This closes the back of a robot's electrics bay. A fitter must be able to take it off without unplugging anything inside.

Positions are x across from the middle, y back and z up, in mm.

- Frame: walls 146 apart inside, roof underside at z 526, rear edges at y 63. Below z 318 those edges slope forward at 18°.
- Each 4 mm wall has 4.5 holes at y 42, z 295, 324 and 497, reached from outside only.
- A fixed socket panel stands with its face at y 61. On it are a mains inlet, 49 × 51.5, centred at x −22, z 368, and two upright sockets, 12.5 × 39, at x 20 and 45, same height. Plugs must go in with the cover on.
- No load beyond handling. Oil mist and plastic dust. 300 a year.

With no load to carry, 1.5 mm DC01 is enough, laser-cut and bent. The cover goes inside the frame: 145.2 mm wide, so it has 0.4 mm at each wall, and 0.5 mm under the roof. Flanges 30 mm deep run along both walls and bring the metal to the screw holes at y 42.

The screws can only be turned from outside, so the threads must sit in the cover. A 1.5 mm sheet is too thin for M4, and the six 5.4 mm holes take clinch nuts. Below the knee the back slopes at 18° with the frame for 40 mm. Two side tabs reach down to the lowest screws.

One window, 106 by 56 mm, clears inlet and both sockets together. They stay on their own panel, so the cover lifts away bare.

The model, in CadQuery:

```python
"""Rear cover."""

from math import cos, radians, sin, tan
import cadquery as cq

FRAME_W = 154
FRAME_BACK = 63
FRAME_TOP = 530
FRAME_T = 4
FRAME_KNEE, FRAME_SLANT = 318, 18  # height and angle of the cut-back rear corner
COVER_T, COVER_R, COVER_FLANGE, COVER_GAP, COVER_TAIL, COVER_TAB_Z = 1.5, 1.5, 30, 0.4, 40, 286
COVER_W, COVER_TOP = FRAME_W - 2 * FRAME_T - 2 * COVER_GAP, FRAME_TOP - FRAME_T - 0.5
COVER_SCREW_Y, COVER_SCREW_Z = 42, (295, 324, 497)
COVER_WINDOW_X, COVER_WINDOW_Z = (-50, 56), (340, 396)  # round the sockets
CLINCH_HOLE = 5.4


def block(x, y, z):
    """A box between pairs of coordinates."""
    return (
        cq.Workplane("XY")
        .box(abs(x[1] - x[0]), abs(y[1] - y[0]), abs(z[1] - z[0]), centered=False)
        .translate((min(x), min(y), min(z)))
    )


COVER_OUT_R = COVER_R + COVER_T
COVER_TAIL_HALF, COVER_BEND_LOW, COVER_TAB_Y = COVER_W / 2 - COVER_OUT_R - 2, FRAME_KNEE + 6, FRAME_BACK - 12

half, inner, lip = COVER_W / 2, FRAME_BACK - COVER_T, FRAME_BACK - COVER_FLANGE
slant = radians(FRAME_SLANT)
knee, inner_knee = (FRAME_BACK, FRAME_KNEE), (inner, FRAME_KNEE + COVER_T * tan(slant / 2))
tail_end = (FRAME_BACK - COVER_TAIL * sin(slant), FRAME_KNEE - COVER_TAIL * cos(slant))
inner_end = (tail_end[0] - COVER_T * cos(slant), tail_end[1] + COVER_T * sin(slant))

channel_z = (COVER_BEND_LOW, COVER_TOP)
channel = (
    block((-half, half), (lip, FRAME_BACK), channel_z)
    .edges("|Z and >Y").fillet(COVER_OUT_R)
    .cut(
        block((-half + COVER_T, half - COVER_T), (lip, inner), channel_z)
        .edges("|Z and >Y").fillet(COVER_R)
    )
)

tail = (
    cq.Workplane("YZ")
    .polyline([tail_end, knee, (FRAME_BACK, COVER_BEND_LOW), (inner, COVER_BEND_LOW), inner_knee, inner_end])
    .close()
    .extrude(COVER_TAIL_HALF, both=True)
    .edges(cq.selectors.NearestToPointSelector((0, *inner_knee))).fillet(COVER_R)
    .edges(cq.selectors.NearestToPointSelector((0, *knee))).fillet(COVER_OUT_R)
)

cover = channel.union(tail)
for s in (-1, 1):
    cover = cover.union(
        block((s * half, s * (half - COVER_T)), (lip, COVER_TAB_Y), (COVER_TAB_Z, COVER_BEND_LOW))
    )

screws = (
    cq.Workplane("YZ")
    .pushPoints([(COVER_SCREW_Y, z) for z in COVER_SCREW_Z])
    .circle(CLINCH_HOLE / 2)
    .extrude(half + 1, both=True)
)
cover = cover.cut(screws).cut(block(COVER_WINDOW_X, (inner, FRAME_BACK), COVER_WINDOW_Z))

result = cover
```
